A free-standing lifting arm is kept from tipping by its base. This piece adds weight on top of the base plate and surrounds the column's foot. Forty are needed a year, for indoor use.

Measured from the base's centre:
- It adds at least 75 kg and stands no more than 25 mm above the base plate.
- It stays within the base plate's outline. Each side has tips at (476, ±360) and bows in to 395 at its middle. The notches' inner corners lie at (±360, ±360), and all corners have 30 mm radii.
- The base plate has eight M12 threads, 24 deep, at (±335, ±155) and (±155, ±335). The screws are countersunk, M12 x 40.
- The column's foot is 350 x 350 x 15 with 15 mm corners, centred, and must come out without moving this piece.
- People step on it, so nothing may stand proud or cut a hand.

The weight has to come from thickness, because the outline is already set. Following the base plate's outline and leaving out the column's foot, with some room round it, gives about 0.557 m². In steel, 75 kg then needs 17.2 mm, so I take 20 mm plate, which weighs 87 kg.

S235 is enough, since the piece only lies there. It is laser cut in one outline with its window, then drilled and countersunk.

The window is 368 mm square with 20 mm corners. That leaves 9 mm on each side of the foot, so the column can be lifted out past it. The foot's top ends 5 mm below the deck.

Eight countersinks take the M12 heads flush, and the 40 mm screws reach 20 mm into the base. The top edges, outside and round the window, have a 0.5 mm chamfer for hands. Paint keeps off rust.

CAD program (CadQuery, mm):

```python
"""Deck plate."""

from math import cos, radians, sin
import cadquery as cq

CLEAR = {3: 3.4, 4: 4.5, 5: 5.5, 6: 6.6, 8: 9, 10: 11, 12: 13.5, 16: 17.5}
SUNK_HEAD = {6: 13.44, 8: 17.92, 12: 26.88, 16: 33.6}  # ISO 10642
EDGE_BREAK = 0.5  # on the cut edges that a hand meets; small pieces are tumbled instead
DECK_T = 20
BASE_WAIST, BASE_TIP, BASE_NOTCH = 395, 476, 360
DECK_WINDOW = 368
DECK_SCREW_SPOT = (335, 155)


def turn(x, y, angle):
    a = radians(angle)
    return x * cos(a) - y * sin(a), x * sin(a) + y * cos(a)


def quarters(*spots):
    return [turn(x, y, a) for a in range(0, 360, 90) for x, y in spots]


DECK_SCREWS = quarters(DECK_SCREW_SPOT, DECK_SCREW_SPOT[::-1])


def base_outline():
    sketch = cq.Workplane("XY").moveTo(BASE_NOTCH, -BASE_NOTCH)
    for a in range(0, 360, 90):
        first, last = turn(BASE_TIP, -BASE_NOTCH, a), turn(BASE_TIP, BASE_NOTCH, a)
        sketch = (
            sketch.lineTo(*first)
            .threePointArc(turn(BASE_WAIST, 0, a), last)
            .lineTo(*turn(BASE_NOTCH, BASE_NOTCH, a))
        )
    return sketch.close()


window = (
    cq.Workplane("XY")
    .rect(DECK_WINDOW, DECK_WINDOW)
    .extrude(DECK_T)
    .edges("|Z")
    .fillet(20)
)

piece = base_outline().extrude(DECK_T).edges("|Z").fillet(30).cut(window)
piece = piece.faces(">Z").edges().chamfer(EDGE_BREAK)
piece = (
    piece.faces(">Z")
    .workplane(origin=(0, 0, DECK_T))
    .pushPoints(DECK_SCREWS)
    .cskHole(CLEAR[12], SUNK_HEAD[12], 90)
)

result = piece
```
